In a sealed three-pole 10 kV load switch, filled with SF6 at 0.4 bar, this insulating body carries the moving blades through about 102° (its drive shaft turns 120°, with 18° of play in the clutch between them) and passes on up to 60 N·m. Along the axis from the middle pole, copper blades 30 x 11 mm and 194 mm long cross it at 0 and ±210 mm; on both faces of each lies a leaf spring, 28 x 1.2 mm, flat as far as 44 mm from the axis and free to bow beyond. Steel shaft ends, hexagons of 22 mm across flats, reach in from both ends to ±250 mm; the housing's end walls are at ±300 mm, its walls between the poles at ±105 mm have 130 mm openings, and its fixed contacts begin 75 mm from the axis. Insulation is for 75 kV impulse, arcs leave deposits, and 400 are needed a year.

The body has to insulate three blades from each other and keep them in line, so epoxy is cast round blades, springs and shaft ends in one mould. No screw or glued joint is left to work loose, and the resin fills the space beside the metal.

The shaft is 50 mm thick. At 60 N·m its shear stress is 16 x 60,000/(π x 50³) = 2.4 MPa, which is little for epoxy. It is 598 mm long, 1 mm short of each end wall. The hexagons carry the torque into the resin, and 33 mm of solid resin separates them from the nearest live spring.

Each blade sits in a hub 80 mm across and 44 mm long. The hub ends 40 mm from the axis, so it grips the flat part of the springs and leaves their bows free.

Deposits could make a path along the surface from pole to pole. Two discs, 90 mm across and 8 mm thick, stand either side of each dividing wall. They lengthen that path from about 227 to 307 mm.

The part in CadQuery (millimetres):

```python
"""Switch rotor."""

import math
import cadquery as cq

SIDES = (-1, 1)
POLE_PITCH = 210
POLES = (-POLE_PITCH, 0, POLE_PITCH)
SHELL_HALF = 300
BLADE_W = 30
BLADE_T = 11
BLADE_R = 97
STUB_IN = SHELL_HALF - 50
STUB_HEX = 22
JAW_SPRING_W = 28
JAW_SPRING_T = 1.2

half = SHELL_HALF - 1
piece = cq.Workplane("XZ").circle(50 / 2).extrude(half, both=True)
for y in POLES:
    piece = piece.union(cq.Workplane("XZ", origin=(0, y, 0)).circle(80 / 2).extrude(22, both=True))
for y in (-130, -80, 80, 130):
    piece = piece.union(cq.Workplane("XZ", origin=(0, y, 0)).circle(90 / 2).extrude(4, both=True))
for section in ((BLADE_W, BLADE_T), (JAW_SPRING_W, BLADE_T + 2 * JAW_SPRING_T)):
    piece = piece.cut(
        cq.Workplane("XY").pushPoints([(0, y) for y in POLES]).rect(*section).extrude(BLADE_R, both=True)
    )
for s in SIDES:
    piece = piece.cut(
        cq.Workplane("XZ", origin=(0, s * half, 0))
        .polygon(6, 2 * STUB_HEX / math.sqrt(3))
        .extrude(s * (half - STUB_IN))
    )

result = piece
```
